Two plunger rams side by side raise our forklift's inner mast by 1,480 mm. You are to design the plunger. Take its lower end as datum.

That end sits in a piston, held by an M12 screw from below. The top, 1,824.7 mm up, pushes the mast through a 17 mm bore spherical washer, which an M12 shoulder screw keeps in place. The tube's bore is 45 mm. Seal, bush and wiper sit in a gland that has to be slid on from the lower end.

Each ram lifts 8.75 kN and should need no more than 100 bar; the relief valve opens at 120. The pump gives both rams together 23 L/min, and they must rise at 0.15 m/s or faster. Nothing steadies the rod between gland and mast. The air is dusty. 120 a year.

Pressure sets the diameter. At 35 mm, 8.75 kN needs 91 bar; at 32 mm it would need 109. The pump then raises both rams at 0.2 m/s.

Buckling is the other check. Taken as pinned at both ends over its full 1,825 mm, the rod would buckle at about 45 kN. At the relief valve's pressure it carries 11.5 kN.

I use C45 bar that is sold ground and chromed, so the sliding surface comes finished and wears well under wiper and seal. The bar is sawn to length, and only its ends are worked in the lathe. Both get an M12 thread 25 mm deep.

The lower end also has a 30 degree lead-in, 4 mm long, which narrows it to 30.4 mm. It opens the seal gently when the gland goes on.

The model, in CadQuery:

```python
"""Side ram rod."""

import math
import cadquery as cq

PITCH = {3: 0.5, 4: 0.7, 5: 0.8, 6: 1, 8: 1.25, 10: 1.5, 12: 1.75, 16: 2}
GROUND = 40
TOE_T = 20
SHIMS = {"thick": 2, "thin": 1}
SHIM_PACK = ("thick", "thin", "thick")
BASE_Z = GROUND + TOE_T + sum(SHIMS[leaf] for leaf in SHIM_PACK)
BASE_T = 20
BASE_TOP = BASE_Z + BASE_T
MAST_LIFT = 1480
TOP_TIE_Z = 2045
RAMS = {"side": (35, 45, 55, 65, 55, 1.5, MAST_LIFT)}
RAM_FOOT_H = 60
RAM_SPIGOT = 8
PISTON_H = 70
ROD_LEAD_IN = (4, 30)
PISTON_PILOT = 12
PISTON_Z = RAM_FOOT_H + RAM_SPIGOT  # at rest, above the ram's underside
ROD_END_H = 9.3


def tan(degrees):
    return math.tan(math.radians(degrees))


def spin(*profile):
    """Revolves a profile of (radius, z) about the z axis."""
    return cq.Workplane("XZ").polyline(profile).close().revolve(360, (0, 0), (0, 1))


def tap(d, depth):
    """Blind tapped holes; the drill runs three pitches deeper."""
    pitch = PITCH[d]
    drill_r = round(d - pitch + 0.01, 1) / 2
    drill_depth = depth + 3 * pitch
    return spin(
        (0, 0),
        (d / 2, 0),
        (d / 2, depth),
        (drill_r, depth),
        (drill_r, drill_depth),
        (0, drill_depth + drill_r / tan(59)),
    )


ROD_Z = {"side": (BASE_TOP + PISTON_Z + PISTON_H - PISTON_PILOT, TOP_TIE_Z - ROD_END_H)}


def make_rod(ram):
    """Sawn from bar that is sold ground to f7. The gland slides on over the lead-in at its lower end, with the seal's lips trailing."""
    (low, high), d, (long, angle) = ROD_Z[ram], RAMS[ram][0], ROD_LEAD_IN
    rod = spin((0, 0), (d / 2 - long * tan(angle), 0), (d / 2, long), (d / 2, high - low), (0, high - low))
    hole = tap(12, 25)
    return rod.cut(hole).cut(hole.mirror("XY").translate((0, 0, high - low)))


result = make_rod("side")
```
